- Holds three bristle tufts that sweep dirt from walls and corners toward a floor robot's intake.
- Datum: the floor and the brush's upright axis, mm.
- Drive post: 5 square, coming down from a round shoulder, 7.2 across and at 18.3, to a height of 13. Below that is a barb, 5.8 square at its top, ending at 11.5.
- The post comes through a 12 mm hole in the robot's belly, which is at 15.5 there and reaches up to 18.5.
- Tufts: flat nylon fans with roots 3.4 x 1.4, of which 5 can be embedded; 60.3 stands free.
- The tips must sweep a radius of 84 and be pressed on the floor.
- 160 rpm, 0.03 N m running, 0.1 when jammed. It strikes chair legs.
- The owner pulls it off and pushes a new one on by hand.
- 100,000 a year, plus spares.

Chair legs and hand removal both ask for something that gives, so hub and arms are one TPE moulding over the tufts' roots.

To sweep 84 with the tufts dipping 12 degrees, each must start 84 - 60.3 x cos 12° = 25 from the axis. Three arms reach there, 5.2 wide and 3 thick, and slope down to a height of 4.7. The free tips would end below the floor, so they bend and press on it.

A sleeve 9 across rises through the belly's hole round the post, with 1.5 of air. Its socket is 5 square, then widens to 5.9 below 13.05. The barb clicks in there with 0.4 of overlap a side, which soft rubber lets go at a firm pull. The same softness lets the moulding strip off its core.

A ring-shaped hollow surrounds the sleeve's foot. Where it overlaps the barb's pocket, the corners are only about 0.3 thick; tearing there is to be tested.

CAD program (OpenSCAD, mm):

```openscad
/* Side brush hub. */

$fn = 96;

FINE = 0.6;
LEVEL = 18.5;
DISH_TOP = 15.5;

BRUSH_HUB_Z = 9.5;       // 1 above the hub's underside at the axis
BRUSH_ROOT = [25, 4.7];  // r, z where a tuft leaves its arm
BRUSH_DIP = 12;          // degrees that it dips
BRUSH_POST = 5;
BRUSH_BARB_Z = 13;

eps = 0.01;

function unit(v) = v / norm(v);
function xy(c) = [c[0], c[1]];

// The arc of radius r that rounds corner p between its neighbours a and b.
function rounded(a, p, b, r, steps = 16) =
    let (
        u = unit(a - p),
        v = unit(b - p),
        half = acos(u * v) / 2,
        centre = p + unit(u + v) * r / sin(half),
        from = p + u * r / tan(half) - centre,
        start = atan2(from[1], from[0]),
        sweep = sign(cross(v, u)) * (180 - 2 * half)
    )
    [for (i = [0 : steps])
        let (t = start + sweep * i / steps)
        centre + r * [cos(t), sin(t)]];

// A polygon of corners [x, y] or [x, y, radius].
module outline(corners) {
    n = len(corners);
    polygon([
        for (i = [0 : n - 1])
            let (c = corners[i])
            each (len(c) == 3
                ? rounded(xy(corners[(i + n - 1) % n]), xy(c),
                          xy(corners[(i + 1) % n]), c[2])
                : [c])
    ]);
}

module brush_arm_section() {
    r = BRUSH_ROOT[0];
    z = BRUSH_ROOT[1];
    outline([
        [9, 10.4], [13, 8.6, 4], [18.5, z - 0.2, 4], [r, z - 1.5],
        [r, z + 1.5], [19, z + 2.9, 4], [14, 11.6, 4], [9, 13.4]
    ]);
}

module hub_body() {
    rotate_extrude()
        outline([
            [0, BRUSH_HUB_Z - 1],
            [6, BRUSH_HUB_Z - 0.6, 20],
            [11.8, BRUSH_HUB_Z + 1.6, 1],
            [12, DISH_TOP - 1],
            [0, DISH_TOP - 1]
        ]);
}

module arms() {
    for (angle = [0, 120, 240])
        rotate([0, 0, angle])
            rotate([90, 0, 0])
                linear_extrude(5.2, center = true)
                    brush_arm_section();
}

// The socket's wall, drafted above the hub's rim.
module socket() {
    top = LEVEL - 0.2;
    rim = DISH_TOP - 1;
    rotate_extrude()
        polygon([
            [0, 12], [4.5, 12], [4.5, rim],
            [4.5 - (top - rim) * tan(FINE), top], [0, top]
        ]);
}

module tuft_roots() {
    for (angle = [0, 120, 240])
        rotate([0, 0, angle])
            translate([BRUSH_ROOT[0], 0, BRUSH_ROOT[1]])
                rotate([0, BRUSH_DIP, 0])
                    translate([-5, -1.7, -0.7])
                        cube([17, 3.4, 1.4]);
}

difference() {
    union() {
        difference() {
            union() {
                hub_body();
                arms();
            }
            translate([0, 0, 12.4])
                cylinder(d = 20.4, h = DISH_TOP - 1 - 12.4 + eps);
        }
        socket();
    }

    translate([0, 0, BRUSH_BARB_Z])
        linear_extrude(LEVEL - BRUSH_BARB_Z)
            square(BRUSH_POST, center = true);

    // the post's barb clicks in here
    translate([0, 0, 11.2])
        linear_extrude(BRUSH_BARB_Z + 0.05 - 11.2)
            square(BRUSH_POST + 0.9, center = true);

    // the hub is moulded over their roots
    tuft_roots();
}
```
